Datum: body edge on the centre line, at the fingerboard's underside; Y to the nut, Z up.

- Carries a guitar's fingerboard, 62 mm wide at Y 0 and 52 at Y 320, 5.75 to 7 mm thick. Together at most 26 mm deep.
- Inside the body it supports the top at Z -3; room to Y -45.
- The 2 mm sides enter at Y 0 to -2, up to a 16 mm centre web. Above them a 2 mm binding runs on across the centre line, down to Z -6, and the web must stay below it. Wedges behind them need room to Y -9 at Z -3 and Y -11 at Z -91.
- Heel: joins at Z -25 with 6 x 25 mm dowels at Y -25 and 12.
- Head: tilted back 14° from Y 325, Z 0. Its 12.5 mm tongue lies on the neck back to Y 282; its lower edge is an arc, 10 mm up the head at the centre and 21.5 mm at 34.5 mm out.
- A 6.5 mm stiffening strip runs along the back from Y 26, up to Z -5.
- Strings: 450 N, 9 mm above Z 0.
- 24 a year.

The hand limits the depth and the strings demand stiffness. I use mahogany with the grain along the neck, routed from a 25 mm plank whose lower face becomes the heel joint.

The shaft is 17.5 mm deep at Y 90 and 15 mm at Y 300. With the fingerboard that is 23.6 and 21.9 mm. At the thin end, 450 N x 12 mm over about 33,000 mm⁴ gives roughly 2 MPa, low for mahogany. The back is a rounded arch that flares into the head.

Inside the body the wood becomes a block 62 mm wide that ends at Y -38, a broad seat for the top. Slots either side of the web take the sides and wedges.

The dowel holes are 13 mm deep, half a dowel plus 0.5 mm for glue. The strip's groove is 6.6 mm wide, which leaves 0.1 mm for glue. The end is cut to a long slope under the head's tongue, so the joint has far more glue area than a butt joint.

CAD program (FreeCAD, mm):

```python
"""Neck."""

from math import cos, pi, radians, sin, tan

import FreeCAD as App
import Part
from FreeCAD import Vector

DEPTH = 94  # at the rim, the same from end to end
PLATE_T = 3
BINDING_H = 6
GLUE_PLAY = 0.1  # across a groove or housing
SCALE, NUT_W, JOINT_W, NUT_T = 640, 52, 62, 5
NECK_L, SHAFT_Y, SHAFT_T = SCALE / 2, (90, 300), (17.5, 15)  # the straight shaft's ends, and its thickness there
HEEL_L, HEEL_R, CAP_W, CAP_POINT = 32, 22, 23, 0.22
HEEL_EDGE = [(30.9, 10, 1), (31.5, -14, 1), (32, -8, 1), (19, -8, -25), (15, -8, -60)]  # control points of the curves
CAP = ((CAP_W / 2, -8, PLATE_T - DEPTH), (0, HEEL_L, PLATE_T - DEPTH))
FLARE_EDGE, FLARE_RIDGE = [(26, 325, 1), (24.5, 338, 0), (34, 350, -5)], [(0, 318, -14.8), (0, 328, -16), (0, 350, -21.5)]
BLOCK_L, WEB_W, SLOT_FRONT, SLOT_BACK = 38, 16, 9, 11  # inner block and the slots for sides and wedges
PLANK_T = 25
DOWEL_D = 6
DOWEL_HOLE_H = 13
DOWELS_Y = (-25, 12)
SCARF_T = 12.5
SCARF_Y = 282
STRIP_W, STRIP_FLOOR, STRIP_FROM = 6.5, 5, 26  # from under the heel to the ledge
HEAD_ANGLE = 14
HEAD_T = 19
CORNER_X = 34.5
CORNER_Y = 21.5
LEDGE_Y = 14.5
LEDGE_BEVEL = 4.5
INNER_H = DEPTH - 2 * PLATE_T
HEAD = App.Placement(Vector(0, NECK_L + NUT_T, 0), App.Rotation(Vector(1, 0, 0), -HEAD_ANGLE))


def neck_half(y):
    return (JOINT_W + (NUT_W - JOINT_W) * y / NECK_L) / 2


def neck_section(edge, ridge, full=0.58, point=0):
    """Half an arch across the neck, from a point of its edge to one of its ridge. `full` squares it, `point` sharpens it."""
    edge, ridge = Vector(edge), Vector(ridge)
    base = Vector(0, edge.y, edge.z)
    half, rise = edge - base, ridge - base
    arch = bezier(edge, edge + rise * full, base + half * full + rise * (1 - point), ridge)
    return Part.Wire([arch, Part.makeLine(ridge, base), Part.makeLine(base, edge)])


def bezier(*points):
    curve = Part.BezierCurve()
    curve.setPoles([Vector(p) for p in points])
    return curve.toShape()


def loft(sections):
    return Part.makeLoft(sections, True, False, False, 8)


def carving():
    """Heel, shaft and the flare into the head: arches between an edge and a ridge, which run 1 or more past the flat faces."""
    low, high = [((neck_half(y), y, 1), (0, y, -t)) for y, t in zip(SHAFT_Y, SHAFT_T)]
    steps = [k / 24 for k in range(25)]
    heel_edge = Part.Wire([Part.makeLine(Vector(low[0]), Vector(HEEL_EDGE[0])), bezier(*HEEL_EDGE, CAP[0])])

    bend_y, bend_z = HEEL_L + HEEL_R, -SHAFT_T[0] - HEEL_R  # centre of the heel's bend
    bend_start = Vector(0, bend_y, -SHAFT_T[0])
    bend_middle = Vector(0, bend_y - HEEL_R * cos(pi / 4), bend_z + HEEL_R * sin(pi / 4))
    bend_end = Vector(0, HEEL_L, bend_z)
    heel_ridge = Part.Wire([
        Part.makeLine(Vector(low[1]), bend_start),
        Part.Arc(bend_start, bend_middle, bend_end).toShape(),
        Part.makeLine(bend_end, Vector(CAP[1])),
    ])
    flare_edge, flare_ridge = bezier(high[0], *FLARE_EDGE), bezier(high[1], *FLARE_RIDGE)

    count = len(steps)
    heel = loft([
        neck_section(edge, ridge, point=CAP_POINT * sin(t * pi / 2) ** 4)
        for t, edge, ridge in zip(steps, heel_edge.discretize(Number=count), heel_ridge.discretize(Number=count))
    ])
    shaft = loft([neck_section(*low), neck_section(*high)])
    flare = loft([
        neck_section(edge, ridge, full=0.58 + 0.4 * t ** 3)
        for t, edge, ridge in zip(steps, flare_edge.discretize(Number=count), flare_ridge.discretize(Number=count))
    ])
    return heel.fuse(shaft).removeSplitter().fuse(flare).removeSplitter()


def plank_profile():
    """Seen from the side, from the joint to the scarf's face, which is parallel to the head."""
    slope = tan(radians(HEAD_ANGLE))
    drop = SCARF_T / cos(radians(HEAD_ANGLE))
    nut_y = NECK_L + NUT_T
    return [
        (0, 0),
        (SCARF_Y, 0),
        (SCARF_Y, (nut_y - SCARF_Y) * slope - drop),
        (nut_y + (PLANK_T - drop) / slope, -PLANK_T),
        (0, -PLANK_T),
    ]


def extrude_across(profile, width):
    """A side profile of (y, z) points, extruded across the neck and centred on it."""
    points = [Vector(-width / 2, y, z) for y, z in profile]
    return Part.Face(Part.makePolygon(points + points[:1])).extrude(Vector(width, 0, 0))


# Shaft and heel
plank = extrude_across(plank_profile(), 2 * JOINT_W)
half_neck = carving().common(plank).removeSplitter()
part = half_neck.fuse(half_neck.mirror(Vector(0, 0, 0), Vector(1, 0, 0))).removeSplitter()

# The curve of the ledge centres the shaft's end
left, right = Vector(-CORNER_X, CORNER_Y, 0), Vector(CORNER_X, CORNER_Y, 0)
ledge_arc = Part.Arc(left, Vector(0, LEDGE_Y - LEDGE_BEVEL, 0), right).toShape()
ledge_sides = Part.makePolygon([
    right,
    Vector(CORNER_X, 3 * CORNER_Y, 0),
    Vector(-CORNER_X, 3 * CORNER_Y, 0),
    left,
])
ledge = Part.Face(Part.Wire([ledge_arc] + ledge_sides.Edges)).extrude(Vector(0, 0, -2 * HEAD_T))
ledge.Placement = HEAD
part = part.cut(ledge)

# Inner block, and the web between the slots
slot_back = SLOT_FRONT + (SLOT_BACK - SLOT_FRONT) * (PLANK_T - PLATE_T) / INNER_H
block = extrude_across(
    [(-BLOCK_L, -PLATE_T), (-BLOCK_L, -PLANK_T), (-slot_back, -PLANK_T), (-SLOT_FRONT, -PLATE_T)],
    JOINT_W,
)
web = Part.makeBox(WEB_W, SLOT_BACK, PLANK_T - BINDING_H, Vector(-WEB_W / 2, -SLOT_BACK, -PLANK_T))
part = part.fuse(block.fuse(web)).removeSplitter()

dowels = [Part.makeCylinder(DOWEL_D / 2, DOWEL_HOLE_H, Vector(0, y, -PLANK_T)) for y in DOWELS_Y]

strip_w = STRIP_W + GLUE_PLAY
strip_z = -STRIP_FLOOR - PLANK_T
strip = Part.makeBox(strip_w, NECK_L, PLANK_T, Vector(-strip_w / 2, STRIP_FROM, strip_z)).fuse(
    Part.makeCylinder(strip_w / 2, PLANK_T, Vector(0, STRIP_FROM, strip_z))
).removeSplitter()

for dowel in dowels:
    part = part.cut(dowel)
result = part.cut(strip).removeSplitter()
Part.show(result)
```
